Two of these grip the lower yoke of a transformer core, front and rear, and pass the weight of core and coils to rubber mounts.

Datum: the face of the liner board on the yoke, the middle of the core, and the top of the bearers under the yoke.

- The yoke is 490 mm long and starts 6 mm up. M12 bolts at ±262 mm, 32 mm up, pull with 6.25 kN each. Two bands of glass tape, 25 mm wide and wound to 3 kN, go round the yoke and both clamps at ±100 mm.
- Below: M6 bearer screws at ±200 mm and M10 mount bolts at ±350 mm, all 29 mm out. Each point carries up to 613 N. The mount bolts must not touch metal. Above each mount goes a 30 mm washer.
- Above: M10 tie rods at ±305 mm and an M8 earth bolt at 340 mm, all 29 mm out. Coil blocks rest 64 mm up, from 5 to 55 mm out, at ±32 mm from the legs' centres (-200, 0, 200 mm).
- Cables keep clear up to 55 mm out; case sides are at ±383 mm.
- 3,000 a year.

The bolts pull outside the ends of the yoke, so the clamp works as a beam across it. With even pressure, the moment at the middle is 6,250 x (262 - 122.5) = 872,000 N mm. A flat strip would bow and leave the yoke's middle loose. A channel 64 mm high with 50 mm flanges offers 5,450 mm³ and sees 160 MPa at its flange tips, which S355 carries with room to spare. Under that pressure it would still bow 0.6 mm over the yoke's length, so the tape bands hold its middle to the yoke. They pull less than 122.5 mm from the middle, which lowers the moment there.

The flanges have their own work. The upper one seats the coil blocks and tie rods, the lower one takes bearers and mounts.

The blank is laser cut from 4.76 mm plate and folded with a 7 mm radius. The bend ends 12 mm from the back, so a 30 mm washer centred at 29 mm lies flat. Mount holes are 16 mm, leaving 3 mm round each M10 bolt. The length of 750 mm puts 25 mm of flange beyond the mounts. Paint protects it, except on top of the upper flange round the M8 holes, which is masked so that the earth cable's ring meets bare steel.

CAD program (OpenSCAD, mm):

```openscad
// Lower clamp.

$fn = 96;

FRAME = 4.76;
FRAME_R = 7;
CORNER_R = 2;
CLEAR = [[6, 7.5], [8, 9], [10, 11], [12, 13.5]];  // hole for each thread
PAD_X = 350;
SLACK_HOLE = 16;
LEG_PITCH = 200;
CLAMP_W = 50;
CLAMP_H = 64;
CLAMP_L = 750;
GAUGE = 29;  // from a channel's back to its flange holes
YOKE_BOLT_X = 262;
TIE_X = 305;
EARTH_X = 340;
eps = 0.1;

module mirrored(x, y, z) {
    for (s = [1, -1])
        translate([s * x, y, z])
            children();
}

module hole(d) {
    cylinder(d = d, h = 2 * FRAME, center = true);
}

// the space between the flanges, grown from the centres of the bends
module bend(r) {
    c = FRAME + FRAME_R;
    offset(r = r)
        translate([c, c])
            square([CLAMP_W, CLAMP_H - 2 * c]);
}

// runs past the flange tips and both ends, which the outline trims
module channel() {
    rotate([90, 0, 90])
        linear_extrude(CLAMP_L + 2 * eps, center = true)
            difference() {
                bend(FRAME_R + FRAME);
                bend(FRAME_R);
            }
}

// seen from above, with the flange corners rounded
module outline() {
    translate([0, 0, -eps])
        linear_extrude(CLAMP_H + 2 * eps)
            offset(r = CORNER_R)
                offset(delta = -CORNER_R)
                    translate([-CLAMP_L / 2, -CLAMP_W])
                        square([CLAMP_L, 2 * CLAMP_W]);
}

difference() {
    intersection() {
        channel();
        outline();
    }

    // web
    mirrored(YOKE_BOLT_X, FRAME / 2, CLAMP_H / 2)
        rotate([90, 0, 0])
            hole(lookup(12, CLEAR));

    // upper flange
    mirrored(TIE_X, GAUGE, CLAMP_H - FRAME / 2)
        hole(lookup(10, CLEAR));
    mirrored(EARTH_X, GAUGE, CLAMP_H - FRAME / 2)
        hole(lookup(8, CLEAR));

    // lower flange
    mirrored(PAD_X, GAUGE, FRAME / 2)
        hole(SLACK_HOLE);
    mirrored(LEG_PITCH, GAUGE, FRAME / 2)
        hole(lookup(6, CLEAR));
}
```
